- Axle of one of three planet gears in a hand-driven feed. It also keeps the gear in its place.
- Datum: the front face of the gear carrier, in mm.
- Carrier: a cast-iron plate 8.4 thick with a reamed through hole of 6, which holds the pin at one end only.
- Gear: 10 wide, on a sintered bronze bush of 8 x 12 x 10. It must turn freely, with about 0.2 of play along the pin.
- Room: 14 round the pin's axis, where the teeth of the neighbouring gears pass. A handwheel turns 13.6 in front of the datum.
- Load: 111 N across the pin at the gear's middle, 5.1 from the datum. It comes from 9 N m shared by three pins on a radius of 27.
- Greased, slow, both directions.
- 600 a year.

The pin is fixed at one end, so it has three steps, each with one task.

The rear step is 6.02 mm thick and 8 mm long, a press fit in the 6 mm hole. Nothing else holds the pin, so the step's tolerance is r6, 6.015 to 6.023 mm: in a hole reamed to H7, 6.000 to 6.012 mm, it is always at least 0.003 mm tight. At n6, 6.008 to 6.016 mm, a pin could be 0.004 mm loose. The journal is 7.97 mm, which leaves 0.03 mm in the bush. Where it meets the thinner step, its shoulder stops the pin on the carrier's face. That fixes the journal's length of 10.2 mm in front of the plate, so that a 10 mm gear gets its 0.2 mm of play without measuring. A groove 1 mm wide and 0.3 mm deep in the rear step, right against the shoulder, lets the shoulder reach the face. Without it, grinding would leave a radius of about 0.3 mm in the corner, which would meet the sharp edge of the hole and could add as much to the play.

The head is 14 mm wide and covers the 12 mm bush, so bush and gear can't come forward. It is 2 mm thick and ends 1.4 mm behind the handwheel.

Bending is greatest at the rear end of the groove, 1 mm behind the carrier's face, where the pin is 5.4 mm thick: 111 × 6.1 / 15.6 mm³ = 43 MPa. C45 takes this without hardening. The pin is turned from bar, and both seats are ground for their fits.

The model, in CadQuery:

```python
"""Planet pin."""

import cadquery as cq

GEAR_W = 10
PLANET_SEATS = [(3.01, -8), (3.01, -1), (2.71, -1), (2.71, 0), (3.985, 0), (3.985, GEAR_W + 0.2), (7, GEAR_W + 0.2)]  # ground: 6 r6 in the carrier, 8 e7 in the bush; the groove between them lets the shoulder reach the carrier

tip, *seats, (head, under) = PLANET_SEATS
pin = (
    cq.Workplane("XZ")
    .polyline([(0, tip[1]), tip, *seats, (head, under), (head, under + 2), (0, under + 2)])
    .close()
    .revolve(360, (0, 0, 0), (0, 1, 0))
    .faces("<Z or >Z")
    .edges()
    .chamfer(0.5)
)

result = pin
```
